The right side of our robot's skirt has an opening, 136 long, 50 high, with R8 corners. Fill it with a trim piece that forms a shallow recess: almost flush at the rear end, and 5 to 10 mm deep at the front.

The skirt is a 3 mm formed shell, crowned at 5,000 mm along its length, leaning in 1.2° and toeing in 1.5° toward the front. It leaves its forming tool forwards, so it can't carry the recess itself. A tyre turns behind the opening: keep everything within 14 mm of the skirt's outer face.

Trolleys will bump it, and the floor is mopped daily. It must not fall out or push through. Quantity: 300 a year.

At this number a small piece with a sloping floor and curved edges does not earn a mould, so I print it in PA12 powder and dye it to match the skirt.

The floor starts 0.5 mm under the skirt's face at the rear and reaches about 7.5 mm at the front. It is 3.5 mm thick, so its back ends about 11 mm in, clear of the 14 mm limit.

The body fits the opening with 0.3 mm all round, and a 1.3 mm rim frames the recess. Behind the skirt a 2 mm flange reaches 8 mm past the opening on every side. It follows the skirt's inner surface, gives the glue its area, and stops the piece from being pulled out. A knock from outside presses on the glued flange, so the bond has to take it.

The model, in FreeCAD:

```python
"""Skirt scoop. The recess in the skirt's right side: it starts flush and deepens toward the front."""

import math
import FreeCAD as App
import Part
from FreeCAD import Vector

LEFT = Vector(0, 1, 0)
RIGHT = Vector(0, -1, 0)
UP = Vector(0, 0, 1)
BOTH = (1, -1)
WALL = 3
DRAFT = 1.5
END_CROWN = 1600
SIDE_CROWN = 5000
CORNER_R = 42
SKIRT = {"z": 40, "front": (307, 1), "side": (286, 1.2)}
SKIRT_TOP, SKIRT_KEEL, CHIN_R = 271, 15, 110
SCOOP, SCOOP_DEPTH = (173, 131, 136, 50), 7
THIN = 2


def frame(origin, x_dir, z_dir):
    return App.Placement(origin, App.Rotation(x_dir, z_dir.cross(x_dir), z_dir, "ZXY"))


def block(x0, x1, y0, y1, z0, z1, at):
    box = Part.makeBox(x1 - x0, y1 - y0, z1 - z0, Vector(x0, y0, z0))
    return box.transformed(at.toMatrix())


def slope(degrees):
    return math.tan(math.radians(degrees))


def crown(form, band, face, way, radius, t, yaw=0):
    """Keeps what lies behind one crowned, leaning face."""
    distance, lean = band[face]
    out = App.Rotation(UP, yaw).multVec(way)
    normal, up = (out + UP * slope(lean)).normalize(), (UP - out * slope(lean)).normalize()
    foot = way * distance + UP * band["z"] - normal * radius - up * 400
    cylinder = Part.makeCylinder(radius - t, 1200)
    cylinder.Placement = frame(foot, normal * -1, up)
    return form.common(cylinder).Solids[0]


def cross_edges(part):
    return [e for e in part.Edges if abs(e.CenterOfMass.y) < 1 and abs(e.CenterOfMass.x) > 100]


def side_edges(part):
    return [e for f in part.Faces if abs(f.CenterOfMass.y) > 150 for e in f.Edges]


ROOT = 10      # the halves' forms run on this far past the seam


def skirt_form(t=0):
    """The front half of the skirt, with its top edges left sharp."""
    top, fall = SKIRT_TOP + 2 * WALL - t, 340 * slope(DRAFT)
    points = [(-ROOT, SKIRT_KEEL + t - fall), (330, SKIRT_KEEL + t), (330, top), (-ROOT, top + fall)]
    outline = Part.makePolygon([Vector(x, -320, z) for x, z in [*points, points[0]]])
    form = Part.Face(outline).extrude(Vector(0, 640, 0))
    form = crown(form, SKIRT, "front", Vector(1, 0, 0), END_CROWN, t)
    for side in BOTH:
        form = crown(form, SKIRT, "side", Vector(0, side, 0), SIDE_CROWN, t, -side * DRAFT)
    chin = min(cross_edges(form), key=lambda e: e.CenterOfMass.z)
    form = form.makeFillet(CHIN_R - t, [chin])
    corners = [e for e in side_edges(form) if e.CenterOfMass.z < SKIRT_TOP - 30 and e.CenterOfMass.x > 0]
    return form.makeFillet(CORNER_R - t, corners)


def on_skin(form, start, way):
    """Where a line from inside leaves a form, and the normal there."""
    inside = Part.makeLine(start, start + way * 400).common(form)
    point = max((v.Point for v in inside.Vertexes), key=lambda p: p.dot(way))
    face = min(form.Faces, key=lambda f: f.distToShape(Part.Vertex(point))[0])
    u, v = face.Surface.parameter(point)
    return point, face.normalAt(u, v)


def scoop_opening(form, more=0, depth=40):
    """The opening's prism: square to the opposite face, on which the cover lies under the router."""
    x, z, length, height = SCOOP
    length, height = length + 2 * more, height + 2 * more
    prism = Part.makeBox(length, height, 2 * depth, Vector(-length / 2, -height / 2, -depth))
    corners = [e for e in prism.Edges if e.BoundBox.ZLength > depth]
    prism = prism.makeFillet(8 + more, corners)
    start = Vector(x, 0, z)
    hit = on_skin(form, start, RIGHT)[0]
    normal = on_skin(form, start, LEFT)[1] * -1
    return prism.transformed(frame(hit, UP.cross(normal), normal).toMatrix())


skirt = skirt_form()
x, z, length, _ = SCOOP
start, finish = (on_skin(skirt, Vector(x + end * length / 2, 0, z), RIGHT)[0] for end in (-1, 1))
floor = frame(start + Vector(0, 0.5, 0), finish + Vector(0, SCOOP_DEPTH, 0) - start, UP)

flange = skirt_form(WALL).common(scoop_opening(skirt, 8))
flange = flange.cut(skirt_form(WALL + THIN))

hollow = scoop_opening(skirt, -1.6).common(block(-50, 200, -50, 0, -50, 50, floor))

scoop = skirt.common(scoop_opening(skirt, -0.3))
scoop = scoop.common(block(-50, 200, -50, 3.5, -50, 50, floor))
scoop = scoop.fuse(flange).removeSplitter()
scoop = scoop.cut(hollow).removeSplitter()

result = scoop
Part.show(result)
```
